A welding robot of about 32 kg stands on steelwork on three switchable magnet blocks, and two people lift it there by its base. This part ties the blocks together and carries the robot. Heights start at the work surface. The blocks are 48 mm deep, 66 mm wide and 47 mm high, and centred 116 mm from the robot's axis at 90°, 210° and 330°. Each has M5 threads in both side faces, at ±16 mm along its depth and at 12 and 30 mm height.

The robot's plate rests at 46 mm and is held by three M10 screws on a 114 mm circle, in line with the blocks, that reach 18 mm down. In a stop one block pulls with 750 N, and the whole is twisted with 150 N m. All three soles must touch the steel. Yearly need: 200.

Lifting, holding and levelling all fall on this part, so it is one solid piece: 6061 plate, milled and anodised. It is 42 mm thick and starts 4 mm above the work, so only the magnets touch.

Each block sits in a fork with 0.05 mm of room on either side. The blocks thus settle on a flat plate before eight screws each draw the 6 mm cheeks closed. Countersunk heads would spoil the settling: such a head centres itself, so it pulls the block's thread into line with its cone and can lift or tilt a sole off the steel. The 24 holes are therefore plain, 5.5 mm wide. M5 × 12 cap screws, their heads flat on the cheeks, leave each block 0.25 mm of play up and down. Shared by eight, 750 N is less than 100 N a screw, and friction carries it: tightened with 5 N m, a screw clamps with about 5 kN, which at a friction of 0.15 holds 750 N by itself.

In the three sides between the blocks are finger slots, 60 × 20 mm and 28 mm deep. They end 10 mm from the central bore. That bore, 80 mm across, saves 0.57 kg on a part that is carried by hand. The M10 threads are 21 mm deep for screws that enter by 18 mm. Inner corners have a radius of 6.5 mm, to suit a long cutter.

The model, in build123d:

```python
"""Pedestal."""

from dataclasses import dataclass
from functools import cache
from build123d import *

PITCH = {2: 0.4, 2.5: 0.45, 3: 0.5, 4: 0.7, 5: 0.8, 6: 1, 8: 1.25, 10: 1.5}
CLEAR = {2: 2.4, 2.5: 2.9, 3: 3.4, 4: 4.5, 5: 5.5, 6: 6.6, 8: 9, 10: 11}
LEAD_IN = 0.5
MAGNET_R, MAGNET_ANGLES, POLE = 116, (90, 210, 330), (48, 66, 47)
PEDESTAL_Z, PEDESTAL_APOTHEM, CHEEK, BASE_BORE, GRIP_SLOT = (4, 46), 78, 6, 80, (60, 20, 28)


@dataclass(frozen=True)
class Holes:
    """A pattern of like holes. Each place lies in a hole's mouth, with z pointing out of the metal."""
    name: str
    at: list
    d: float
    depth: float
    tapped: bool = False
    through: bool = False
    reamed: bool = False
    counterbore: tuple = None
    countersink: float = 0
    fine: float = 0

    pitch = property(lambda h: h.fine or PITCH[h.d])
    drilled = property(lambda h: h.depth + 3 * h.pitch if h.tapped and not h.through else h.depth)
    seats = property(lambda h: [at * Pos(0, 0, -h.counterbore[1] if h.counterbore else 0) for at in h.at])


def drill(*patterns):
    for holes in patterns:
        with Locations(*holes.at):
            if holes.counterbore:
                CounterBoreHole(holes.d / 2, holes.counterbore[0] / 2, holes.counterbore[1], holes.depth)
            elif holes.countersink:
                with Locations((0, 0, LEAD_IN)):
                    CounterSinkHole(holes.d / 2, holes.countersink / 2 + LEAD_IN, holes.depth + LEAD_IN, 90)
            else:
                Hole(holes.d / 2, holes.depth)
            if holes.drilled > holes.depth:
                Hole((holes.d - holes.pitch) / 2, holes.drilled)


def bolt_circle(d, count, z, start=0, down=False):
    return [Rot(0, 0, start + k * 360 / count) * Pos(d / 2, 0, z) * Rot(180 * down, 0, 0) for k in range(count)]


def radial(d, count, z, start=0):
    return [at * Rot(0, 90, 0) for at in bolt_circle(d, count, z, start)]


def grid(xs, ys, on=Location()):
    return [on * Pos(x, y) for x in xs for y in ys]


def both(size, middle=0):
    return middle - size / 2, middle + size / 2


def facing(x=None, y=None, way=1):
    """A face square to x or y that looks along way; its own y is the height."""
    return Plane((x or 0, y or 0, 0), x_dir=(0, way, 0) if y is None else (-way, 0, 0), z_dir=(way, 0, 0) if y is None else (0, way, 0)).location


def cheek_places(half_width, frame=Location()):
    return [frame * at for way in (1, -1) for at in grid(both(32), (12, 30), facing(y=way * half_width, way=way))]


MAGNET_PLACES = [Rot(0, 0, angle) * Pos(MAGNET_R, 0, 0) for angle in MAGNET_ANGLES]
FORK = POLE[1] / 2 + 0.05
SLOT_PLACES = radial(2 * PEDESTAL_APOTHEM, 3, 19, 270)


def pedestal_holes():
    """The cheeks' holes are plain: under flat heads, each block stays where it has settled on the steel."""
    return (Holes("plate screws", bolt_circle(114, 3, PEDESTAL_Z[1], 90), 10, 21, tapped=True),
            Holes("cheek screws", [at for frame in MAGNET_PLACES for at in cheek_places(FORK + CHEEK, frame)], CLEAR[5], CHEEK, through=True))


@cache
def make_pedestal():
    with BuildPart() as pedestal:
        with BuildSketch() as outline:
            RegularPolygon(PEDESTAL_APOTHEM, 3, major_radius=False, rotation=90)
            with Locations(*MAGNET_PLACES):
                with Locations((POLE[0] / 2, 0)):
                    Rectangle(2 * POLE[0], 2 * (FORK + CHEEK), align=(Align.MAX, Align.CENTER))
                with Locations((-POLE[0] / 2 - 7, 0)):
                    Rectangle(2 * POLE[0], 2 * FORK, align=(Align.MIN, Align.CENTER), mode=Mode.SUBTRACT)
            fillet([v for v in outline.vertices() if Vector(v).length < MAGNET_R], 6.5)
            Circle(BASE_BORE / 2, mode=Mode.SUBTRACT)
        extrude(outline.sketch.moved(Pos(0, 0, PEDESTAL_Z[0])), amount=PEDESTAL_Z[1] - PEDESTAL_Z[0])
        with BuildSketch(*SLOT_PLACES) as finger_slots:
            SlotOverall(*GRIP_SLOT[:2], rotation=90)
        extrude(finger_slots.sketch, amount=-GRIP_SLOT[2], mode=Mode.SUBTRACT)
        drill(*pedestal_holes())
    return pedestal.part


result = make_pedestal()
```
